Please draw the pinion for a small servo motor: 16,500 rpm idle, 6.5 mN m at stall. Heights are from the motor's front face. A boss 4.4 mm across rises to 1.0, and the 1.0 mm plain round shaft ends at 3.2.

It drives a brass wheel of 50 teeth, module 0.3, 20 degrees, shift -0.35, which spans 2.05 to 2.95 at 8.85 centres. The ratio is 50:9. Over it sits a plastic hood, 2.1 mm in inside radius at the top, with its roof at 3.5. The motor then goes in through a 4.4 mm hole with the pinion already on it. Module 0.3 is our finest hob. Quantity 20,000 a year.

Nine teeth at module 0.3 with a shift of +0.35 have a 3.51 mm tip, which passes the 4.4 mm hole. The shift also limits undercut and leaves a 2.16 mm root, so there is 0.58 mm of metal round the 1 mm shaft where it grips.

The teeth carry 4.8 N, about 50 MPa at the root, so brass is enough. It is turned from bar, reamed in a jig and hobbed.

A flat or a key has no room on this shaft, so the pinion is pressed on. The bore is 0.99 mm, and at stall it must hold 13 N at the shaft's surface. Only 1.0 mm of the length grips. The first 0.8 mm is opened to 1.1 mm, which guides the thin shaft in and keeps the pressing force low. At 1.8 mm long, the pinion overlaps the 0.9 mm wheel on both sides and still clears boss and roof.

The part in CadQuery (millimetres):

```python
"""Motor pinion. The shaft enters at z = 0, which lies 1.4 above the motor's front face."""

import math
import cadquery as cq

MESH_1 = (0.3, 9, 50, 0.35, -0.35, 0.02)
PRESSURE_ANGLE = 20


def pinion_of(mesh):
    return mesh[0], mesh[1], mesh[3], mesh[5]


def tip_d(gear):
    module, teeth, shift, _ = gear
    return module * (teeth + 2 + 2 * shift)


def root_d(gear):
    module, teeth, shift, _ = gear
    return module * (teeth - 2.5 + 2 * shift)


MOTOR_PINION_L = 1.8
MOTOR_PINION_PRESS = 0.01
MOTOR_PINION_ENTRY_D, MOTOR_PINION_ENTRY_L = 1.1, 0.8  # guides the shaft and keeps the pressing force low
EDGE_BREAK = 0.1
MOTOR_SHAFT_D = 1


def polar(radius, angle):
    return radius * math.cos(angle), radius * math.sin(angle)


def half_tooth(gear, radius):
    """Half the angle that an involute tooth spans at a radius."""
    module, teeth, shift, backlash = gear
    pressure = math.radians(PRESSURE_ANGLE)
    base = module * teeth / 2 * math.cos(pressure)
    thickness = module * (math.pi / 2 + 2 * shift * math.tan(pressure)) - backlash
    local = math.acos(min(base / radius, 1))
    return thickness / (module * teeth) + math.tan(pressure) - pressure - math.tan(local) + local


def gear_outline(gear):
    """Involute teeth, the first on +X."""
    module, teeth, *_ = gear
    root, tip, pitch = root_d(gear) / 2, tip_d(gear) / 2, 2 * math.pi / teeth
    start = max(root, module * teeth / 2 * math.cos(math.radians(PRESSURE_ANGLE)))
    start = start if start - root > module / 10 else root
    radii = [start + (tip - start) * (k / 4) ** 1.5 for k in range(5)]
    foot = half_tooth(gear, start)
    outline = cq.Workplane("XY").moveTo(*polar(root, -foot))
    for k in range(teeth):
        at = k * pitch
        rising, falling = ([polar(r, at + side * half_tooth(gear, r)) for r in radii] for side in (-1, 1))
        if start > root:
            outline = outline.lineTo(*rising[0])
        outline = (
            outline.spline(rising[1:], includeCurrent=True)
            .threePointArc(polar(tip, at), falling[-1])
            .spline(falling[-2::-1], includeCurrent=True)
        )
        if start > root:
            outline = outline.lineTo(*polar(root, at + foot))
        outline = outline.threePointArc(polar(root, at + pitch / 2), polar(root, at + pitch - foot))
    return outline.close()


result = (
    gear_outline(pinion_of(MESH_1))
    .extrude(MOTOR_PINION_L)
    .faces(">Z")
    .workplane(origin=(0, 0, 0))
    .hole(MOTOR_SHAFT_D - MOTOR_PINION_PRESS)
    .faces("<Z")
    .workplane(origin=(0, 0, 0))
    .hole(MOTOR_PINION_ENTRY_D, MOTOR_PINION_ENTRY_L)
    .faces("<Z")
    .edges("%CIRCLE")
    .edges(cq.selectors.RadiusNthSelector(0))
    .chamfer(EDGE_BREAK)
)
```
